- Upper bearing between a tap's swinging column and its fixed socket, both brass, which must not touch. Two like parts face each other round the column: 40,000 a year.
- Heights from the underside of the column's foot (29 mm across).
- Column: 16.5 mm journal from 0 to -8.8, shut in between the foot and a 21.6 mm shoulder.
- Socket: rim at -0.8, 29.5 mm outside; bore 23.5 mm down to -9.
- An M5 grub screw comes in through the socket's back at -5.2. It must hold the column down without rubbing on it.
- Loads: 950 N sideways from a pan on the spout, the spout's weight, and 230 N of lift when the outlet is blocked at 6 bar.
- Damp, greased, up to 80 °C.

A closed ring can't pass the foot or the shoulder, so the bush is a half shell that goes on from the side. Each half stops 0.35 mm short of the middle, which leaves a 0.7 mm split.

Moulded acetal slides well on brass and needs no machining. Over 16.5 x 8.7 mm the pan's 950 N is 6.6 MPa. The bore has 0.1 mm of play at the top and 0.6 degrees of draft, opening downward.

A 0.8 mm flange lies between foot and rim and carries the weight. In lift, the column's shoulder meets the bush's lower end, and the bush hangs on the screw. The screw seats in a 5.1 mm pocket about 2.5 mm deep, so 230 N gives about 18 MPa. A floor of 0.8 mm keeps its tip off the turning journal. Both halves have the pocket, so one mould serves; only the rear one is used.

The model, in FreeCAD:

```python
"""Swivel bush. The rear half, down from the column's foot."""

from math import radians, tan

import FreeCAD as App
import Part
from FreeCAD import Vector

BUSH_SEAT_D = 23.5
FLANGE_D, FLANGE_T = 28.5, 0.8  # of the swivel bush
JOURNAL_D, JOURNAL_L = 16.5, 8.8  # the shoulder below it bears the water's lift on the bush's end
BUSH_PLAY, BUSH_SPLIT, POCKET_DEPTH = 0.1, 0.7, 2.6  # two like halves; the screw seats in the rear one's pocket
KEEP_SCREW_D = 5
KEEP_Z = -5.2
BORE_DRAFT = 0.6

bore, outside = (JOURNAL_D + BUSH_PLAY) / 2, (BUSH_SEAT_D - BUSH_PLAY) / 2
length = JOURNAL_L - BUSH_PLAY

profile = Part.makePolygon([
    Vector(bore + length * tan(radians(BORE_DRAFT)), 0, -length),
    Vector(outside, 0, -length),
    Vector(outside, 0, -FLANGE_T),
    Vector(FLANGE_D / 2, 0, -FLANGE_T),
    Vector(FLANGE_D / 2, 0, 0),
    Vector(bore, 0, 0),
    Vector(bore + length * tan(radians(BORE_DRAFT)), 0, -length),
])
bush = Part.Face(profile).revolve(Vector(0, 0, 0), Vector(0, 0, 1), 360)

front = Part.makeBox(
    2 * FLANGE_D, FLANGE_D, 2 * FLANGE_D,
    Vector(-FLANGE_D, BUSH_SPLIT / 2 - FLANGE_D, -FLANGE_D),
)

# Where the swivel screw's tip seats
pocket = Part.makeCylinder(
    (KEEP_SCREW_D + BUSH_PLAY) / 2, 2 * POCKET_DEPTH,
    Vector(0, BUSH_SEAT_D / 2 - POCKET_DEPTH, KEEP_Z), Vector(0, 1, 0),
)

result = bush.cut(front).cut(pocket)
Part.show(result)
```
